- One of four fixing points for the thin plastic canopy over a drone's electronics. The canopy comes off for service, so its screw is undone often.
- Datum: the top face of the base plate, and the canopy's inner face 5 mm above it.
- Base plate: 2 mm thick. Two M3 × 10 screws come up through it, 8.5 mm inside the canopy's face and 12 mm apart.
- Canopy: 1.5 mm thick, leaning inward by 3 degrees as it rises. One M3 × 10 screw enters square to its face, 5 mm above the plate and midway between the other two. A sealing washer under its head takes up 1.25 mm.
- Load: the canopy's weight and air drag, a few newtons, and the pull of the screw.
- Outdoors, wet.
- Number needed: 1,600 a year.

A thread that is used at every service should be in metal, and the loads are tiny, so a plain block of 6061 will do. I saw it from 20 × 10 mm flat bar. One saw cut is set over by 3 degrees, so the end face lies flat against the leaning canopy and the screw does not bend the plastic.

The block is 13 mm long. The canopy's screw has 10 − 1.5 − 1.25 = 7.25 mm left for the thread, more than twice its diameter. Its hole is drilled square to the sloping face and runs right through, which spares a blind tap.

The two plate screws reach 8 mm into the 10 mm height and end below the top. Two of them keep the block from turning when the canopy's screw is tightened. At 12 mm apart they leave 3 mm of metal on each side of the cross hole. All three holes are drilled and tapped in a jig.

The model, in CadQuery:

```python
"""Canopy block.

z = 0 is the top face of the base plate; x runs outward from the block's inner end, and meets the canopy's inner face at 13 mm.
The canopy's own coordinates start in the drone's middle, at the height of the canopy's lower edge, 5 mm below the plate's top.
"""

import math
import cadquery as cq

BLOCK_W, BLOCK_H, BLOCK_X, BLOCK_HOLES = 20, 10, 115, [(4.5, -6), (4.5, 6)]
CANOPY_SIZE = (130, 77)
CANOPY_WALL = 1.5
CANOPY_DRAFT = 3
CANOPY_SCREW_Z = 10


def tan(degrees):
    return math.tan(math.radians(degrees))


BLOCK_L = CANOPY_SIZE[0] - CANOPY_SCREW_Z * tan(CANOPY_DRAFT) - CANOPY_WALL - BLOCK_X
BLOCK_FACE = cq.Plane(
    origin=(BLOCK_L, 0, BLOCK_H / 2),
    xDir=(tan(CANOPY_DRAFT), 0, -1),
    normal=(1, 0, tan(CANOPY_DRAFT)),
)
BLOCK_THREAD = (CANOPY_WALL * tan(CANOPY_DRAFT), 0)  # in line with the canopy's hole

lean = BLOCK_H / 2 * tan(CANOPY_DRAFT)
block = (
    cq.Workplane("XZ")
    .polyline([(0, 0), (BLOCK_L + lean, 0), (BLOCK_L - lean, BLOCK_H), (0, BLOCK_H)])
    .close()
    .extrude(BLOCK_W / 2, both=True)
)
holes = cq.Workplane("XY").pushPoints(BLOCK_HOLES).circle(3 / 2).extrude(BLOCK_H)
thread = cq.Workplane(BLOCK_FACE).moveTo(*BLOCK_THREAD).circle(3 / 2).extrude(-(BLOCK_L + 2))

result = block.cut(holes).cut(thread)
```
